A wafer robot's lift needs a part that joins its two rail carriages to two horizontal plates bearing the arm and its motors, 20 a year, in a cleanroom at 22 °C. From the upper plate's top face, on the rail's centre line, the carriages are centred 52 and 185 mm down, each 44 mm wide with M5 threads at 32 mm across by 36 mm up; 12 mm before them lie the edges of both plates, 15 mm thick, the upper with M6 threads 22 and 34.5 mm either side, the lower, whose top is 73 mm down, with M6 threads at 34.5 mm, all at half thickness and reached by key from the rail's side. At the lowest travel a rubber buffer stops the part 228 mm down, while the lift screw, 84 mm to one side, pulls the upper plate down with up to 2,000 N.

The part must hold two plates at fixed heights and pass 2,000 N to a buffer. I mill it from 6061 as one flat piece, 84 x 228 x 12 mm, and anodise it. The 12 mm fills the space between carriages and plates; the 84 mm lets the lower plate's M6 screws pass beside the upper 44 mm carriage.

Four ledges, 18 mm wide and 2.5 mm proud, set the plates 58 mm apart. The upper plate rests on two of them. As the screw pulls 84 mm off centre, the nearer ledge can see 2,000 x 117 / 66 = 3,550 N, or 79 MPa on its 45 mm², which 6061 bears. The lower plate is pushed up against the other two and held there by its screws.

The M5 heads are sunk 6 mm into the front, because one row lies partly behind the lower plate's edge. The M6 heads are sunk into the back, where the key reaches them.

The part in CadQuery (millimetres):

```python
"""Lift bracket. Its top edge lies on z = 0, its front face on y = 0."""

import cadquery as cq

PROFILE = 40
FRAME_LOW = 90
SILL_Z = FRAME_LOW + PROFILE
ROBOT_PLATE_T = 12
ROBOT_BASE_T = 15
ROBOT_Z = SILL_Z + ROBOT_PLATE_T
BASE_TOP = ROBOT_Z + ROBOT_BASE_T
FLANGE_Z = 745
LIFT_RANGE, BUFFER_H = (-5, 335), 10
RUNNER_LEVELS = (215, 348)
CARRIAGE_TOP = FLANGE_Z - LIFT_RANGE[1] - BUFFER_H
CARRIAGE_LOW = BASE_TOP + BUFFER_H - LIFT_RANGE[0]
CARRIAGE_T, CARRIAGE_W, LIFT_BRACKET_T, MOTOR_PLATE_TOP = 15, 84, 12, 327
LEDGE_W, LEDGE_H, LEDGE_OUT = 18, 4, 2.5  # on the lift bracket; both plates bear on them
CLEAR = {2: 2.4, 2.5: 2.9, 3: 3.4, 4: 4.5, 5: 5.5, 6: 6.6, 8: 9}
COUNTERBORE = {3: 6.5, 4: 8, 5: 9.5, 6: 11, 8: 15}
BOTH = (-1, 1)

# (x, z) on the front face
RUNNER_HOLES = [
    (sx * 32 / 2, level - CARRIAGE_TOP + sz * 36 / 2)
    for level in RUNNER_LEVELS
    for sx in BOTH
    for sz in BOTH
]

# (z, x) on the back face
CARRIAGE_HOLES = [(-CARRIAGE_T / 2, s * x) for x in (34.5, 22) for s in BOTH]
MOTOR_PLATE_HOLES = [(z + MOTOR_PLATE_TOP - CARRIAGE_TOP, x) for z, x in CARRIAGE_HOLES[:2]]
LIFT_BRACKET_HOLES = CARRIAGE_HOLES + MOTOR_PLATE_HOLES

LEDGES = [
    (s * (CARRIAGE_W - LEDGE_W) / 2, z + LEDGE_H / 2)
    for s in BOTH
    for z in (-CARRIAGE_T - LEDGE_H, MOTOR_PLATE_TOP - CARRIAGE_TOP)
]

front = cq.Workplane("XZ")
back = cq.Workplane("ZX", origin=(0, LIFT_BRACKET_T, 0))

result = (
    cq.Workplane("XY", origin=(0, 0, CARRIAGE_LOW - CARRIAGE_TOP))
    .box(CARRIAGE_W, LIFT_BRACKET_T, CARRIAGE_TOP - CARRIAGE_LOW, centered=(True, False, False))
    .copyWorkplane(front)
    .pushPoints(RUNNER_HOLES)
    .cboreHole(CLEAR[5], COUNTERBORE[5], 6)
    .copyWorkplane(back)
    .pushPoints(LIFT_BRACKET_HOLES)
    .cboreHole(CLEAR[6], COUNTERBORE[6], 6)
    .copyWorkplane(front)
    .pushPoints(LEDGES)
    .rect(LEDGE_W, LEDGE_H)
    .extrude(LEDGE_OUT)
)
```
